An absolute encoder must tell where a robot joint stands at switch-on. It reads only one turn, but the joint turns through 576°. This wheel goes on the encoder's 4 mm shaft and is driven by a gear on the joint's cable tube: 40 teeth, module 0.6, 5 mm wide, each tooth thinned by 0.04.

The encoder can sit at whatever distance the wheel needs. The housing wall is 53.5 mm from the joint axis. The encoder only has to pick the right turn of the motor, and one motor turn is 3.6° of the joint. Torque is negligible. The space is dry air. Ten wheels a year.

The tooth count comes from two limits. To keep 576° within one encoder turn, the wheel needs at least 40 × 576/360 = 64 teeth. To stay inside the housing it can have at most 68, since the tips reach 12.6 + 0.6 × teeth from the joint axis.

I take 66. The encoder then turns 349°, and the tips reach 52.2 mm, 1.3 short of the wall. The shaft stands 31.8 mm from the joint axis.

The teeth are thinned by 0.04 mm, like the driver's. The 0.08 mm of play is 0.23° at the wheel. One motor turn moves the wheel 2.2°, so the right turn is still clear.

Free-cutting brass C360 is turned and hobbed, 5 wide. It runs without corrosion or much wear at this load. The bore is 4.05 mm and is bonded to the shaft; at this torque no set screw is needed.

The model, in build123d:

```python
"""Encoder wheel."""

import math
from build123d import *

EDGE = 0.5  # outline's default; prism passes 0, so this wheel is drawn with sharp edges
MODULE = 0.6
WHEEL_TEETH = 66
GEAR_W = 5
GEAR_PLAY = 0.04
WHEEL_BORE = 4.05


class Via(tuple):
    """A point on an arc between its two neighbours."""


def outline(points, edge=EDGE, plane=Plane.XZ):
    """A closed section. Square outer corners are broken by edge; a third number is a corner's own chamfer, or its radius if negative."""
    spots = [Vector(p[0], p[1]) for p in points]
    sense = math.copysign(1, sum(a.cross(b).Z for a, b in zip(spots, spots[1:] + spots[:1])))
    path = []
    for k, (point, p) in enumerate(zip(points, spots)):
        before, after = k - 1, (k + 1) % len(points)
        u, v = spots[before] - p, spots[after] - p
        angle = math.radians(u.get_angle(v))
        plain = p.X > 0 and not any(isinstance(points[i], Via) for i in (before, k, after))
        outer = plain and v.cross(u).Z * sense > 0 and angle < 1.8 and min(u.length, v.length) > 2.9 * edge
        size = point[2] if len(point) > 2 else edge * outer
        u, v = u.normalized(), v.normalized()
        if size > 0:
            path += [(p + u * size, False), (p + v * size, False)]
        elif size < 0:
            leg, rise = -size / math.tan(angle / 2), -size / math.sin(angle / 2) + size
            path += [(p + u * leg, False), (p + (u + v).normalized() * rise, True), (p + v * leg, False)]
        else:
            path.append((p, isinstance(point, Via)))
    with BuildSketch(plane) as section:
        with BuildLine():
            for (a, a_on_arc), (b, b_on_arc), (c, _) in zip(path, path[1:] + path[:1], path[2:] + path[:2]):
                if b_on_arc:
                    ThreePointArc(a, b, c)
                elif not a_on_arc and (b - a).length > 1e-6:
                    Line(a, b)
        make_face()
    return section.sketch


def prism(points, low, high, plane=Plane.XY, mode=Mode.ADD):
    extrude(outline(points, 0, plane.offset(low)), high - low, plane.z_dir, mode=mode)


def polar(radius, angle):
    return (radius * math.cos(math.radians(angle)), radius * math.sin(math.radians(angle)))


def gear_outline(module, teeth, backlash):
    """Involute teeth at 20 degrees, each flank drawn as one arc."""
    pitch_r = module * teeth / 2
    base_r, tip_r, root_r = pitch_r * math.cos(math.radians(20)), pitch_r + module, pitch_r - 1.25 * module
    involute = lambda r: math.tan(a := math.acos(min(base_r / r, 1))) - a
    half = lambda r: math.degrees((math.pi * module - 2 * backlash) / (4 * pitch_r) + involute(pitch_r) - involute(r))
    points = []
    for k in range(teeth):
        flank = lambda r, side: polar(r, 360 * k / teeth + side * half(r))
        points += [flank(root_r, -1), Via(flank(pitch_r, -1)), flank(tip_r, -1), flank(tip_r, 1), Via(flank(pitch_r, 1)), flank(root_r, 1)]
    return points


teeth = WHEEL_TEETH
bore = WHEEL_BORE

with BuildPart() as gear:
    prism(gear_outline(MODULE, teeth, GEAR_PLAY), 0, GEAR_W)
    Hole(bore / 2)

result = gear.part
```
